- Coloured cover on the back of a toy robot's hand. It closes the hand and keeps the finger hinge in place.
- Datum: the hand's front rim; depths count into the hand.
- The rim surrounds a pocket 18 mm wide and 16 mm long.
- A tower on the hand's middle line ends 7 mm deep. It has a 4.2 mm socket, 1.2 mm deep, and a clearance hole for a 2.3 mm tapping screw from the far side. The screw is 8 mm long and reaches 5.4 mm past the tower's end.
- The finger pin, 3 mm thick, lies crosswise 10 mm below the tower's axis, its centre 4.5 mm deep. Its seats are open toward this cover. The finger tongue and its ring take the middle, up to 6.5 mm each side.
- A 67 N pull along the arm goes into the hand itself; this piece only stops the pin coming forward.
- One design for both hands, 200,000 a year.

The same plate fits left and right because it is symmetric about the hand's middle line. It is moulded in coloured ABS, 1.5 mm thick.

Its foot is 20 mm wide, so it rests on the rim each side of the 18 mm pocket. The face rises from 3.2 mm at both ends to a ridge across the middle. This is for looks: the screw ends within the post, 1.6 mm short of the rim, and needs none of that height. Three small dimples mark the ridge.

A 5 mm post reaches 7 mm down to the tower. Its 4 mm spigot centres the plate there, and the screw cuts its thread in the post's 1.9 mm hole. No screw shows on this side.

Two small keepers stand over the finger pin, 6.8 to 8.8 mm from the middle, outside the tongue and its ring. They end 0.1 mm from the pin: close enough to hold it in its seats, but without pressing on it, so the fingers' friction comes from their ring alone.

The model, in build123d:

```python
"""Hand plate. The hand's front rim lies at y = -8 and +y runs into the hand; x = 0 is the hand's middle line, and z points up the arm, with the tower's axis at z = -102.5."""

import math
from functools import cache
from build123d import *

THIN = 1.5  # wall of the small shells and inserts
FINE = 1.0  # draft on ribs, bosses and in bores
SEAM = 0.3  # the chamfer on each rim that makes a seam show
FIT = 0.1  # between moulded pieces that sit in each other
FREE = 99  # marks a corner that is rounded right up to its neighbours
PILOT = 1.9
BOSS = 5.0
SPIGOT, SPIGOT_H = 4.0, 1.2
PALM_FRONT = -8
PALM_SCREW = (0, -1, -102.5)
KNUCKLE_AT = (-3.5, -112.5)
FINGER_PIN = 3
HAND_PLATE = [(-91, 3.2), (-102.5, 6.4), (-113, 3.2)]  # z, height
Y = Vector(0, 1, 0)
Z = Vector(0, 0, 1)


def slope(degrees):
    return math.tan(math.radians(degrees))


def eased(points, rounds, closed):
    """A polyline with its corners rounded over the given lengths: the control points of each straight and each curve."""
    legs, spans = [], []
    for i in range(len(points) - (not closed)):
        a, b, ra, rb = points[i], points[(i + 1) % len(points)], rounds[i], rounds[(i + 1) % len(points)]
        fa, fb = (min(r / (b - a).length, 0.4) for r in (ra, rb))
        fa = fa if ra != FREE else 0.5 if rb == FREE else 1 - fb
        fb = fb if rb != FREE else 1 - fa
        legs.append((a + (b - a) * fa, b + (a - b) * fb, FREE not in (ra, rb)))
    for i, (start, end, straight) in enumerate(legs):
        spans += [[legs[i - 1][1], points[i], start]] * bool(rounds[i]) + [[start, end]] * straight
    return spans


def facing(points, inside):
    """The normal of a flat outline, turned toward a point."""
    normal = sum((a.cross(b) for a, b in zip(points, [*points[1:], points[0]])), Vector()).normalized()
    return normal * math.copysign(1, normal.dot(inside - points[0]))


def moved_in(rows, closed, depth, ends, rim):
    """Sections moved inward: their flanks by depth, their flat ends by ends, their rim on the parting by rim."""
    count, centre = len(rows[0]), sum((p for row in rows for p in row), Vector()) / (len(rows) * len(rows[0]))
    parting = facing(rows[0] if closed else [row[0] for row in rows] + [row[-1] for row in rows[::-1]], centre)
    caps = {i: facing(rows[i], centre) for i in (0, len(rows) - 1)}
    normals = {(i, j): [((rows[i + a][j] - p).cross(row[(j + b) % count] - p) * a * b).normalized() for a in (-1, 1) for b in (-1, 1)
                        if 0 <= i + a < len(rows) and (closed or 0 <= j + b < count)] for i, row in enumerate(rows) for j, p in enumerate(row)}
    way = math.copysign(1, sum(n.dot(centre - rows[i][j]) for (i, j), some in normals.items() for n in some))

    def shifted(i, j):
        on_rim = i == 0 if closed else j in (0, count - 1)
        flats = [(parting, rim)] * on_rim + ([(caps[i], ends)] if i in caps and not (closed and on_rim) else [])
        move = Vector()
        for step in range(18):
            if step < 10:
                move += sum((n * (way * depth - n.dot(move)) for n in normals[i, j]), Vector()) * (1.5 / len(normals[i, j]))
            for normal, far in flats:
                move += normal * (far - normal.dot(move))
        return rows[i][j] + move

    return [[shifted(i, j) for j in range(count)] for i in range(len(rows))], parting, centre


def lofted(rows, across, along, wall=0.0, edge=1.0, closed=False, seam=True):
    """A half body lofted through sections, with its creases rounded by across (within a section) and along (between sections).
    The sections are arches that stand on the parting, or closed rings of which the first lies in it. Flat ends get the edge radius.
    With wall it is the room inside, which runs on past the parting."""
    rows = [[Vector(p) for p in row] for row in rows]
    across, along = list(across) if closed else [0, *across, 0], [0, *along, 0]
    if wall:
        rows, edge = moved_in(rows, closed, wall, wall, -0.8)[0], min(edge, 0.6)
    inner, parting, centre = moved_in(rows, closed, 2.5 * edge, 0, 0)
    rows, along = [*rows, inner[-1]], [*along[:-1], edge, 0]
    if not closed:
        rows, along = [inner[0], *rows], [0, edge, *along[1:]]
    if seam and not wall:
        lifted = lambda p, q: p + (q - p) * (0.8 * SEAM / parting.dot(q - p))
        drawn_in = lambda p, q: p + (q - p - parting * parting.dot(q - p)).normalized() * SEAM
        if closed:
            rows, along = [[drawn_in(p, centre) for p in rows[0]], [lifted(p, q) for p, q in zip(*rows[:2])], *rows[1:]], [0, *along]
        else:
            rows, across = [[drawn_in(r[0], r[-1]), lifted(r[0], r[1]), *r[1:-1], lifted(r[-1], r[-2]), drawn_in(r[-1], r[0])] for r in rows], [0, *across, 0]
    strips = [[eased(column, along, False)[not closed:-1] for column in zip(*spans)] for spans in zip(*(eased(row, across, closed) for row in rows))]
    faces = [Face.make_bezier_surface([list(line) for line in patch]) for strip in strips for patch in zip(*strip)]
    curve = lambda points: Edge.make_bezier(*points) if len(points) > 2 else Edge.make_line(*points)
    borders = [[[line[k][k] for line in strip] for strip in strips] for k in (0, -1)]
    chords = [] if closed else [[border[0][0], border[-1][-1]] for border in borders]
    flats = borders if closed else [borders[0] + chords[:1], borders[1] + chords[1:], strips[0][0] + strips[-1][-1] + chords]
    return Solid(Shell(faces + [Face(Wire([curve(span) for span in flat])) for flat in flats]))


def set_back(outline, far):
    """An outline with each side moved inward."""
    corners = [Vector(a, b) for a, b, *_ in outline]
    turn = math.copysign(1, sum(p.cross(q).Z for p, q in zip(corners, corners[1:] + corners[:1])))
    sides = [Z.cross(q - p).normalized() * turn for p, q in zip(corners, corners[1:] + corners[:1])]
    return [tuple(p + (m + n) * (far / (1 + m.dot(n))))[:2] for p, m, n in zip(corners, sides[-1:] + sides, sides)]


def front_plane(y):
    """For sketches in x and z."""
    return Plane.XZ.offset(-y)


def outline_face(outline, radius=0.0):
    with BuildSketch() as sketch:
        Polygon(*outline, align=None)
        if radius:
            fillet(sketch.vertices(), radius)
    return sketch.face()


def prism(outline, plane, amount, draft=FINE, radius=0.0):
    """An outline drawn on a plane and extruded, narrowing by its draft; a negative draft widens it."""
    if isinstance(outline, Face):
        face = plane * outline
        face = face if face.normal_at().dot(plane.z_dir) * amount > 0 else -face
        return Solid.extrude_taper(face, plane.z_dir * amount, draft) if draft else Solid.extrude(face, plane.z_dir * amount)
    lean = abs(amount) * slope(draft)
    if not draft:
        return Solid.extrude(plane * outline_face(outline, radius), plane.z_dir * amount)
    if radius:
        ends = [(plane, outline, radius), (plane.offset(amount), set_back(outline, lean), max(radius - lean, 0.1))]
        return Solid.make_loft([(at * outline_face(*shape)).outer_wire() for at, *shape in ends], True)
    near, far = [[at.from_local_coords(tuple(p)) for p in points] for at, points in ((plane, outline), (plane.offset(amount), set_back(outline, lean)))]
    flanks = [[near[i - 1], near[i], far[i], far[i - 1]] for i in range(len(near))]
    return Solid(Shell([Face(Wire.make_polygon(points)) for points in (near, far, *flanks)]))


def oblong(a0, a1, b0, b1):
    return [(a0, b0), (a1, b0), (a1, b1), (a0, b1)]


def mirrored(outline):
    return [(-p[0], *p[1:]) for p in outline[::-1]]


def rod(at, way, d, length, draft=0.0):
    """A round post or hole from a point along a direction; it widens by its draft."""
    place = Plane(origin=at, z_dir=way)
    return Solid.make_cone(d / 2, d / 2 + length * slope(draft), length, place) if draft else Solid.make_cylinder(d / 2, length, place)


def turned(profile, at=(0, 0, 0), way=Z):
    """A profile of (radius, height) revolved about a direction."""
    place = Plane(origin=at, z_dir=way)
    return Solid.revolve(Face(Wire.make_polygon([place.from_local_coords((r, 0, h)) for r, h in profile])), 360, Axis(at, way))


def spigots(spots, way):
    """The tips of the bosses, which centre the other half."""
    return [turned([(0, 0.6), (SPIGOT / 2, 0.6), (SPIGOT / 2, 0.3 - SPIGOT_H), (SPIGOT / 2 - 0.3, -SPIGOT_H), (0, -SPIGOT_H)], at, way) for at in spots]


def pilots(spots, way, skin, start=-SPIGOT_H, d=PILOT):
    """Holes in bosses, cored down to the level of the wall."""
    depths = [min(max((p - Vector(at)).dot(way) for p, _ in skin.find_intersection_points(Axis(at, way))) - 2.4, 10.6 * d + start) for at in spots]
    return [rod(Vector(at) + way * (start - 0.1), way, d, depth - start, -0.6) for at, depth in zip(spots, depths)]


def left_and_right(outlines):
    return [*outlines, *[mirrored(outline) for outline in outlines]]


@cache
def hand_plate_skin(wall=0.0):
    rows = [[(x, PALM_FRONT - d, z + lean * d) for x, d in ((10, 0), (9.5, high), (-9.5, high), (-10, 0))] for (z, high), lean in zip(HAND_PLATE, (-0.1, 0, 0.1))]
    return lofted(rows, [1.2, 1.2], [3], wall, 0.9, seam=False)


@cache
def make_hand_plate():
    (x, y, z), (knuckle_y, knuckle_z) = PALM_SCREW, KNUCKLE_AT
    with BuildPart() as plate:
        add(hand_plate_skin())
        add(hand_plate_skin(THIN), mode=Mode.SUBTRACT)
        add([rod(PALM_SCREW, -Y, BOSS, y - PALM_FRONT + 4.9, FINE), *spigots([Vector(PALM_SCREW)], -Y)])
        keepers = left_and_right([oblong(6.8, 8.8, knuckle_z - 0.1, knuckle_z + 1.3)])  # they hold the fingers' pins in their seats
        add([prism(outline, front_plane(knuckle_y - FINGER_PIN / 2 - FIT), 5, -0.7) for outline in keepers])
        add(pilots([Vector(PALM_SCREW)], -Y, hand_plate_skin()), mode=Mode.SUBTRACT)
        add([rod((k * 3.3, PALM_FRONT - 5.45, z), -Y, 1.2, 2, 15) for k in (-1, 0, 1)], mode=Mode.SUBTRACT)
    return plate.part


result = make_hand_plate()
```
